Customers take ice cream from a clear tunnel behind a sliding shutter. Drips under the conveyor's front end must run back into a tray and miss the shutter's drive.

Measure y back from the shutter's rear face, z up from the deck, and x from the middle.

- Acrylic tunnel sides: inner faces at x = ±79, lower edges at z = 39, ending at y = 94.5. The piece fits between them and may not hang below them.
- Shutter guides: x = ±69 to ±79, back to y = 14.5.
- Conveyor: belts begin at y = 4; its side rails' undersides are at z = 55.5, from y = 2.5 back.
- A cross wall stands at y = 94.5.
- Tray: y = 70.5 to 120.5, rim at z = 22.
- A hand may lean on it with 50 N.
- Clear, like the tunnel, and wiped daily.
- 200 a year.

The drips need a slope, and the height for it is short: 55.5 mm under the rails in front, 39 mm at the sides' lower edges behind. A 5 mm sheet, 92 mm long and tilted back by 6 degrees, starts with its top at 54 and ends with its underside at 39.4. At 7 degrees it would hang below the sides.

It begins 1 to 1.5 mm behind the shutter, so it lies under the very front of the belts. It ends at y = 93, above the tray and just short of the cross wall.

The front 14.5 mm is 136 mm wide, to pass between the guides with 1 mm on each side. Behind them it widens to 158 mm and meets both tunnel sides for cementing.

Across that span, 50 N in the middle gives about 6 MPa, which acrylic bears easily. It also bonds to the acrylic sides with the same cement. The outline is flat, so it is laser cut.

The model, in CadQuery:

```python
"""Tunnel floor, drawn flat: the origin is the middle of its top front edge, y runs back along the sheet and z is square to it.

TUNNEL_FLOOR tilts it and sets it in the cabinet, where the shutter's rear face is at y = 45.5, the deck at z = 667 and the middle at x = 362.
"""

import cadquery as cq

FACE = 40
DOOR_W = 724
MID = DOOR_W / 2
HATCH_W = 138
TUNNEL_IN = 79
TUNNEL_T = 5
TUNNEL_FLOOR, TUNNEL_FLOOR_L = cq.Location((MID, 47, 721), (1, 0, 0), -6), 92  # it falls from under the belts' nose to the serving tray
GUIDE_D = 20
HATCH_PLATE_Y = FACE + GUIDE_D

clear = HATCH_PLATE_Y + 1.5 - TUNNEL_FLOOR.toTuple()[0][1]  # of the guides
front = HATCH_W / 2 - 1

result = (
    cq.Workplane("XY")
    .workplane(offset=-TUNNEL_T)
    .polyline([
        (-front, 0),
        (front, 0),
        (front, clear),
        (TUNNEL_IN, clear),
        (TUNNEL_IN, TUNNEL_FLOOR_L),
        (-TUNNEL_IN, TUNNEL_FLOOR_L),
        (-TUNNEL_IN, clear),
        (-front, clear),
    ])
    .close()
    .extrude(TUNNEL_T)
)
```
